Design the piston of a compact double-acting gripper cylinder with built-in closing springs. Zero is the bore's floor; millimetres.

- Bore: oval, 39.5 x 29.5, 20.4 deep. Stroke 9.5.
- Air: up to 6.5 bar on either side; it must get under the piston at rest.
- Stem: 10 round, with flats 7.98 apart on its last 4.3, which face front and back. It ends 11.8 above the floor and has an M5 thread. It also keeps the piston from turning.
- Open stop: a fixed 14 boss, 25.3 above the floor.
- Springs: two, nested, 23.8 outside and 14.4 inside, 33.3 long at rest below a seat at 35.6. They push with 231 to 323 N.
- Seal and guide: O-ring 31 x 2 and a guide strip 4 x 1.55. A copper sealing ring, 5 x 9 x 1, goes under the head of the stem's screw.
- Two magnets, 3 x 1.5, face the front at X ±3, for switches outside the bore.
- 1,500 a year.

Only the seal and the guide strip should touch the bore, so the rim stands 0.25 mm clear all round. The piston is milled from 7075-T6 and anodised.

The O-ring groove leaves 1.7 mm for a 2 mm cord, a 15% squeeze, and stretches the ring about 5%. The strip's groove stops short at the front, which leaves a land for the two magnet pockets.

The springs sit in a pocket 24.5 mm across with its floor at 2.3 mm, which gives them their 33.3 mm. A 14 mm hub stands in the middle to 15.8 mm. It locates the inner spring, and its end meets the boss after 9.5 mm.

A socket in the hub, 4 mm deep with flats 8 mm apart, takes the stem. Small drilled reliefs clear its corners. The M5 screw's head, 5 mm high, sits on its 1 mm copper ring in a counterbore 6.3 mm deep in the underside, which leaves it 0.3 mm below the surface. The ring keeps air from passing through the piston along the screw. A 16 mm pad, 0.5 mm high, is the closed stop and lets air underneath.

The pocket leaves only 0.7 mm of wall behind the magnets and 0.8 mm behind the seal groove, the piston's thinnest places.

The model, in OpenSCAD:

```openscad
// Piston.

$fn = 180;
eps = 0.01;

DRILL_POINT = 140;
LEAD_IN = 0.3;
STEM_D = 10;
FLATS_AF = 8;
BORE_L = 39.5;
BORE_W = 29.5;
ARC_X = (BORE_L - BORE_W) / 2;  // the centres of its round ends
PISTON_PLAY = 0.25;
PISTON_H = 10.6;
PAD_D = 16;  // the closed stop, which lets air under the piston
PAD_H = 0.5;
RING_Z = 3.4;
RING_GROOVE_W = 2.7;
RING_GLAND = 1.7;
BAND_Z = 7.7;
BAND_GROOVE_W = 4.2;
BAND_GLAND = 1.6;
BAND_GROOVE_END = 20;
RUN_OUT_D = 20;
SEAT_D = 24.5;
SEAT_R = 0.5;
POCKET_Z = 2.3;
HUB_D = 14;
HUB_Z = 15.8;
SOCKET_L = 4;
// Drilled holes: diameter, the full diameter's depth
SOCKET_RELIEF = [1.5, 4];  // for the stem's flats
SOCKET_CORNER = [sqrt(pow(STEM_D, 2) - pow(FLATS_AF, 2)) / 2, FLATS_AF / 2];
PISTON_HOLE = [5.3, HUB_Z];  // for ISO 4762 M5
PISTON_COUNTERBORE = [9.3, 6.3];
MAGNET_Z = 7.7;
MAGNET_HOLE = [3.1, 1.6];
GROOVE_X = 3;

// A drilled hole, down from the origin, with a drill point or a flat floor.
module drill(hole, flat = false) {
    r = hole[0] / 2;
    point = flat ? 0 : r / tan(DRILL_POINT / 2);
    rotate_extrude()
        polygon([[0, eps], [0, -hole[1] - point], [r, -hole[1]], [r, eps]]);
}

// An oval parallel to the bore.
module oval(width) {
    hull()
        for (side = [-1, 1])
            translate([side * ARC_X, 0]) circle(d = width);
}

module oval_ring(width, inside) {
    difference() {
        oval(width);
        oval(inside);
    }
}

// [x, y] so far from the centre of one of the bore's ends, and so many degrees from the front.
function on_round_end(side, radius, angle) =
    [side * (ARC_X + radius * sin(angle)), radius * cos(angle)];

// Corners of the sector at the front that the guide band leaves free.
function band_opening(angle) = [
    on_round_end(-1, 0, angle),
    on_round_end(1, 0, angle),
    on_round_end(1, BORE_W, angle),
    on_round_end(-1, BORE_W, angle)
];

module body() {
    r = BORE_W / 2 - PISTON_PLAY;
    h = PISTON_H - PAD_H;
    hull()
        for (side = [-1, 1])
            translate([side * ARC_X, 0, PAD_H]) {
                cylinder(h = h, r = r - LEAD_IN);
                translate([0, 0, LEAD_IN]) cylinder(h = h - 2 * LEAD_IN, r = r);
            }
    cylinder(h = PAD_H + eps, d = PAD_D);
}

// Groove for O-ring 31 x 2
module ring_groove() {
    translate([0, 0, RING_Z])
        linear_extrude(RING_GROOVE_W, center = true)
            oval_ring(BORE_W, BORE_W - 2 * RING_GLAND);
}

// Groove for the guide band, which runs out on each side of the magnets
module band_groove() {
    floor_r = BORE_W / 2 - BAND_GLAND;
    translate([0, 0, BAND_Z])
        linear_extrude(BAND_GROOVE_W, center = true) {
            difference() {
                oval_ring(BORE_W, 2 * floor_r);
                polygon(band_opening(BAND_GROOVE_END));
            }
            for (side = [-1, 1])
                translate(on_round_end(side, floor_r + RUN_OUT_D / 2, BAND_GROOVE_END))
                    circle(d = RUN_OUT_D);
        }
}

module magnet_holes() {
    for (x = [-GROOVE_X, GROOVE_X])
        translate([x, BORE_W / 2 - PISTON_PLAY, MAGNET_Z])
            rotate([-90, 0, 0]) drill(MAGNET_HOLE, flat = true);
}

// The springs' pocket round the hub
module pocket() {
    translate([0, 0, POCKET_Z]) cylinder(h = PISTON_H, d = SEAT_D);
    translate([0, 0, PISTON_H - LEAD_IN])
        cylinder(h = LEAD_IN + eps, r1 = SEAT_D / 2, r2 = SEAT_D / 2 + LEAD_IN + eps);
}

// The hub, which spaces the piston down into the housing
module hub() {
    r = HUB_D / 2;
    rotate_extrude()
        polygon(concat(
            [[0, POCKET_Z - eps], [r + SEAT_R, POCKET_Z - eps]],
            [for (a = [270 : -7.5 : 180])
                [r + SEAT_R + SEAT_R * cos(a), POCKET_Z + SEAT_R + SEAT_R * sin(a)]],
            [[r, HUB_Z - LEAD_IN], [r - LEAD_IN, HUB_Z], [0, HUB_Z]]
        ));
}

// Half the socket's section, with its chamfered mouth.
module socket_section(r) {
    polygon([
        [0, HUB_Z - SOCKET_L],
        [r, HUB_Z - SOCKET_L],
        [r, HUB_Z - LEAD_IN],
        [r + LEAD_IN + eps, HUB_Z + eps],
        [0, HUB_Z + eps]
    ]);
}

// Socket for the stem and its flats
module socket() {
    intersection() {
        rotate_extrude() socket_section(STEM_D / 2);
        rotate([90, 0, 90])
            linear_extrude(2 * STEM_D, center = true)
                for (side = [0, 1])
                    mirror([side, 0]) socket_section(FLATS_AF / 2);
    }
    for (x = [-1, 1], y = [-1, 1])
        translate([x * SOCKET_CORNER[0], y * SOCKET_CORNER[1], HUB_Z])
            drill(SOCKET_RELIEF);
}

// The screw's hole
module screw_hole() {
    rotate([180, 0, 0]) {
        drill(PISTON_COUNTERBORE, flat = true);
        drill(PISTON_HOLE);
    }
}

module piston() {
    difference() {
        union() {
            difference() {
                body();
                ring_groove();
                band_groove();
                magnet_holes();
                pocket();
            }
            hub();
        }
        socket();
        screw_hole();
    }
}

piston();
```
